Support for a full spool of welding wire on the turning column of a robot, 400 a year.

- Datum: midway between two M10 threads, 36 mm apart on a level line, in a vertical face on the column's left. x forward, y outward, z up.
- The face ends at a ledge 20 mm below the datum, where the column's casting stands out. The post must end above it.
- The spool's hub is held by one M10 screw from behind. Spool, hub and clear hood weigh 16.7 kg, with the centre 60 mm out from the hub's mounting face. The hood is 316 mm across and starts at that face.
- A motor's round end, 94 mm across, is centred at x 160, z 252 and reaches out to y 18. The hood must clear it.
- Wire leaves upward through a guide with an M20 thread 20 mm long; its plain end reaches 34 mm below its seat. It belongs above the middle of the spool.
- The column turns at up to 163°/s, with sudden stops.

An upright post would put the hood into the motor's end, since hood and motor overlap between y 10 and 18. So the post leans back 18°. With the hub 288 mm up the post, the hood's front edge comes to x = 69, and the motor's end starts at x = 113.

It is one strip of S355, 60 mm wide and 10 mm thick, laser cut, bent once and powder coated. The weight hangs 65 mm from the strip's middle: 16.7 × 9.81 × 0.065 = 10.6 N m. Across the two screw holes that is about 16 MPa. Strength is plentiful; the thickness is there to limit sway when the column stops.

At 528 mm the strip bends outward with an inside radius of 20 mm into an arm 120 mm long. A 20.5 mm hole, 74 mm out, holds the wire guide within 4 mm of the middle of the spool's width, and the guide's lower end stays 48 mm above the hood. The lean sets the guide 74 mm behind the hub's axis, towards the back of the coil, where the wire comes off. The foot is cut level, 17 mm below the screws, and so clears the ledge by 3 mm.

The model, in build123d:

```python
"""Spool post, drawn upright: z runs up the post from the middle of its two screws, and leans back 18 degrees once it is fitted. Its inner face lies on y = 0."""

import math
from build123d import *

def side(y):
    """The side view at y: its sketch coordinates are x and z."""
    return Plane.XZ.offset(-y)


def polar(r, angle):
    return r * math.cos(math.radians(angle)), r * math.sin(math.radians(angle))


CLEAR = {3: 3.4, 4: 4.5, 5: 5.5, 6: 6.6, 8: 9, 10: 11, 12: 13}
SHEET_CORNER = 8
LUG_SPOTS = [(-18, 0), (18, 0)]
POST_T, POST_W, POST_LEAN, POST_FOOT, POST_H, POST_ARM, POST_BEND = 10, 60, 18, 17, 528, 120, 20  # the bend's radius
POST_SPOOL, POST_GUIDE = 288, 74  # up the post to the spool's axis; out along its arm to the wire guide
POST_SPOTS = [polar(x, -POST_LEAN) for x, _ in LUG_SPOTS] + [(0, POST_SPOOL)]
GUIDE_THREAD = 20


def pierce(spots, d, start, end, plane=Plane.XY):
    add([plane * Pos(x, y, start) * Solid.make_cylinder(d / 2, end - start) for x, y in spots], mode=Mode.SUBTRACT)


def angle_section(plane, leg, arm, t, r):
    """The section of a bent sheet: a leg down -y and an arm along +x from its outer corner, t thick, inside radius r."""
    with BuildSketch(plane) as section:
        Polygon((0, 0), (0, -leg), (t, -leg), (t, -t), (arm, -t), (arm, 0), align=None)
        fillet(section.vertices().sort_by_distance((0, 0))[0], r + t)
        fillet(section.vertices().sort_by_distance((t, -t))[0], r)
    return section.sketch


with BuildPart() as post:
    extrude(angle_section(Plane((-POST_W / 2, 0, POST_H), (0, 1, 0), (1, 0, 0)), POST_H + POST_FOOT + 15, POST_ARM, POST_T, POST_BEND), POST_W)
    split(bisect_by=Plane(Rot(0, POST_LEAN, 0) * Pos(0, 0, -POST_FOOT)))
    fillet(post.edges().filter_by(Axis.Z).group_by(Axis.Y)[-1], SHEET_CORNER)
    pierce(POST_SPOTS, CLEAR[10], -POST_T, 0, side(0))
    pierce([(0, POST_GUIDE)], GUIDE_THREAD + 0.5, POST_H - POST_T, POST_H)

result = post.part
```
